This part joins a landing leg to the underside of a drone's body and must let a dealer change the leg with hand tools. The datum is the point where the leg's axis meets the flat underside: the leg, a 15 mm tube, leans out by 20 degrees from the vertical, ends 6 mm short of the datum and has a 3.2 mm cross hole 30 mm down its axis, parallel to the skids, while the body has M3 inserts 24 mm inboard on the centre line and 6 mm inboard at 14 mm to each side, and its flat ends about 5 mm outboard. A hard landing pushes 160 N up the leg and bends it by about 6 N m where it enters this part, full thrust pulls 77 N down it, and 2,000 are needed a year for use in all weathers.

The body's flat ends just outboard of the leg's axis, so the flange reaches inboard, to the three inserts. It is 3.5 mm thick and lies level, while the barrel below it leans with the leg. A 12 mm bore above the leg's end saves a thick lump there. Run up through the flange, it would come out as far as 6.5 mm outboard, about 1.5 mm past the end of the body's flat, and rain could run into the leg. So it stops 2.5 mm below the flange's top face, with its end parallel to that face.

The barrel is 19.5 mm across and reaches 42 mm down the axis, so 36 mm of tube stands in it, and all but the last 1.2 mm of that is held against the bending. The tube's end meets a shoulder 6 mm below the datum, which takes the landing push directly. Only the 77 N pull hangs on a cross bolt, and undoing that frees the leg from this part. Flat pads, about 20 mm apart, give the bolt's head and nut a square seat.

It is moulded in glass-filled nylon. The mould opens along the leg, so the seat needs no slide, with half a degree of draft. That draft would widen a plain seat from 15.1 mm at the shoulder to 15.7 mm at the mouth, and the leg could rock by about 0.7 degrees each way before it bears. So the leg bears on six ribs, 1.5 mm wide, which run down from the shoulder without draft, have their tips on a 15.1 mm circle and slope away at the mouth to let the tube in. They leave it less than 0.2 degrees each way. Between them the seat is 15.2 mm across at the shoulder and 15.8 mm at the mouth, clear of the tube. The screw and bolt holes are drilled in a jig.

The part in build123d (millimetres):

```python
"""Leg socket. Its z runs up the leg; the flange lies level under the body."""

from math import radians, tan
from build123d import *

DRAFT, CORE_DRAFT = 1, 0.5
CLEAR = {2.5: 2.9, 3: 3.4, 4: 4.5}  # ISO 273 clearance holes
LEG_D = 15
SPLAY = 20
LEG_SEAT, FITTING_D = LEG_D + 0.2, 19.5
SEAT_RIBS, RIB_W, RIB_TIP = 6, 1.5, LEG_D + 0.1  # without draft, so that the leg can't rock in the drafted seat
BOLT_PAD, CROSS_HOLE = 10.2, 3.2
SOCKET_L, SOCKET_STOP, SOCKET_BOLT, SOCKET_FLANGE = 42, 6, 30, 3.5
SOCKET_ROOF = 2.5  # closes the bore above the leg's end, to keep rain out
SOCKET_SCREWS = [(-24, 0), (-6, 14), (-6, -14)]
CUT = Mode.SUBTRACT


def lean(height, angle=DRAFT):
    return abs(height) * tan(radians(angle))


def outline(points, plane=Plane.XY, corner=0):
    with BuildSketch(plane) as sketch:
        Polygon(*points, align=None)
        if corner:
            fillet(sketch.vertices(), corner)
    return sketch.sketch


def turned(profile, plane=Plane.XY, arc=360, mode=Mode.ADD):
    """Revolves (radius, height) points about the plane's normal, starting from its x."""
    section = Plane(plane.origin, plane.x_dir, -plane.y_dir)
    return revolve(outline(profile, section), Axis(plane.origin, plane.z_dir), arc, mode=mode)


def posts(spots, d, root, tip, draft=DRAFT, plane=Plane.XY, mode=Mode.ADD):
    """Round bosses, or holes, of diameter d at the tip; they widen toward the root by their draft."""
    with BuildPart(mode=Mode.PRIVATE) as post:
        turned([(0, root), (d / 2 + lean(tip - root, draft), root), (d / 2, tip), (0, tip)])
    add([post.part.moved(plane.location * Pos(*spot)) for spot in spots], mode=mode)


def holes(spots, d, start, end, plane=Plane.XY):
    posts(spots, d, start, end, 0, plane, CUT)


def pad(place, length, width, corner, root, tip, draft=DRAFT, mode=Mode.ADD):
    """A drafted rib, lug or pocket with the given sizes at its tip."""
    sections = []
    for z, grow in ((root, lean(tip - root, draft)), (tip, 0)):
        with BuildSketch(Plane(place).offset(z)) as section:
            if corner:
                RectangleRounded(length + 2 * grow, width + 2 * grow, corner + grow)
            else:
                Rectangle(length + 2 * grow, width + 2 * grow)
        sections.append(section.sketch)
    return loft(sections, ruled=True, mode=mode)


SOCKET_FACE = Plane(Rot(0, SPLAY, 0))


def leg_seat(floor, mouth, plane, mode=CUT):
    """A moulded seat for a 15 mm tube, with its lead-in."""
    r = LEG_SEAT / 2
    wide = r + lean(mouth - floor, CORE_DRAFT)
    turned([(0, floor), (r, floor), (wide, mouth - 0.6), (wide + 0.3, mouth), (0, mouth)], plane, mode=mode)


drilled = True

flange = [(-31, -4), (-9, -20), (3, -19), (13, -7), (13, 7), (3, 19), (-9, 20), (-31, 4)]
under = [(0.99 * x + lean(SOCKET_FLANGE, SPLAY), 0.99 * y) for x, y in flange]
with BuildPart() as socket:
    posts([(0, 0)], FITTING_D, 5, -SOCKET_L, 0.6)
    pad(Pos(), 7, 2 * BOLT_PAD - 0.1, 0, 5, -SOCKET_BOLT - 5, 0.6)
    split(bisect_by=SOCKET_FACE, keep=Keep.BOTTOM)
    loft([outline(flange, SOCKET_FACE, 4), outline(under, SOCKET_FACE.offset(-SOCKET_FLANGE), 4)], ruled=True)
    leg_seat(SOCKET_STOP, SOCKET_L, Plane.YX)
    tip = RIB_TIP / 2
    rib = [(tip, 1 - SOCKET_STOP), (tip, 1.2 - SOCKET_L), (tip + 1, 0.2 - SOCKET_L), (tip + 1, 1 - SOCKET_STOP)]  # with its lead-in
    for k in range(SEAT_RIBS):  # the cross hole passes between them
        extrude(outline(rib, Plane(Rot(0, 0, 360 / SEAT_RIBS * k) * Plane.XZ.location)), RIB_W / 2, both=True)
    with BuildPart(mode=CUT):  # the blind bore
        posts([(0, 0)], LEG_D - 3, -SOCKET_STOP, 5)
        split(bisect_by=SOCKET_FACE.offset(-SOCKET_ROOF), keep=Keep.BOTTOM)
    if drilled:
        holes([(0, -SOCKET_BOLT)], CROSS_HOLE, -FITTING_D, FITTING_D, Plane.XZ)
        holes(SOCKET_SCREWS, CLEAR[3], 0, -SOCKET_FLANGE, SOCKET_FACE)

result = socket.part
```
